- Two of these bars, one 70 mm above the other, join the uprights of a laboratory rack and carry six glass holders. 600 a year.
- Datum: the bar's middle, x along it.
- Uprights: the bar lies against flat faces that run from x ±346 to ±370 mm, where a bend begins. M6 screws at x ±360 mm.
- Holders: each stands on a post with an 11 mm end face and an M5 screw, at x ±60.75, ±182.25 and ±303.75 mm. Height can be set at the uprights and holders.
- Load on each bar: 18 N down at all six posts together, acting 145 mm in front of the middle of the bar's thickness.
- Fume hood air with solvent vapour; wiped with ethanol.

Twist decides this bar, because the glass hangs far in front of it. Six loads of 18 N at 145 mm make 15.7 N m, or 7.8 N m at each end.

It is a flat strip of S235 steel, 28 × 4 mm, laser cut with its holes and powder coated. The shear stress at the ends is 3 × 7,800 / (28 × 4²) = 52 MPa. A 3 mm strip would also hold, at 93 MPa, but it would twist 2.4 times as far and let the glass lean forward. Downward bending matters less, since the strip stands on edge: 9,600 / 519 = 18.5 MPa at a post's hole.

At 740 mm long, the bar ends just where the uprights' bends begin, so it lies flat on both. The holes are plain and round, 6.6 mm for M6 and 5.5 mm for M5. All lie on the centre line, where they cost the least strength in downward bending, and the bar fits either way up.

The model, in CadQuery:

```python
"""Crossbar, lying on its back: y is up and z to the front in the rack. The origin is the middle of the back face, which lies against the uprights."""

import cadquery as cq

PITCH = 121.5
PLACES = [(i - 2.5) * PITCH for i in range(6)]
SLOT_X = 360
RACK_L = 740
BAR_H = 28
BAR_T = 4

result = (
    cq.Workplane("XY")
    .box(RACK_L, BAR_H, BAR_T, centered=(True, True, False))
    .edges("|Z")
    .fillet(2)
    .cut(
        cq.Workplane("XY")
        .pushPoints([(-SLOT_X, 0), (SLOT_X, 0)])
        .circle(6.6 / 2)
        .extrude(BAR_T)
    )
    .cut(
        cq.Workplane("XY")
        .pushPoints([(x, 0) for x in PLACES])
        .circle(5.5 / 2)
        .extrude(BAR_T)
    )
)
```
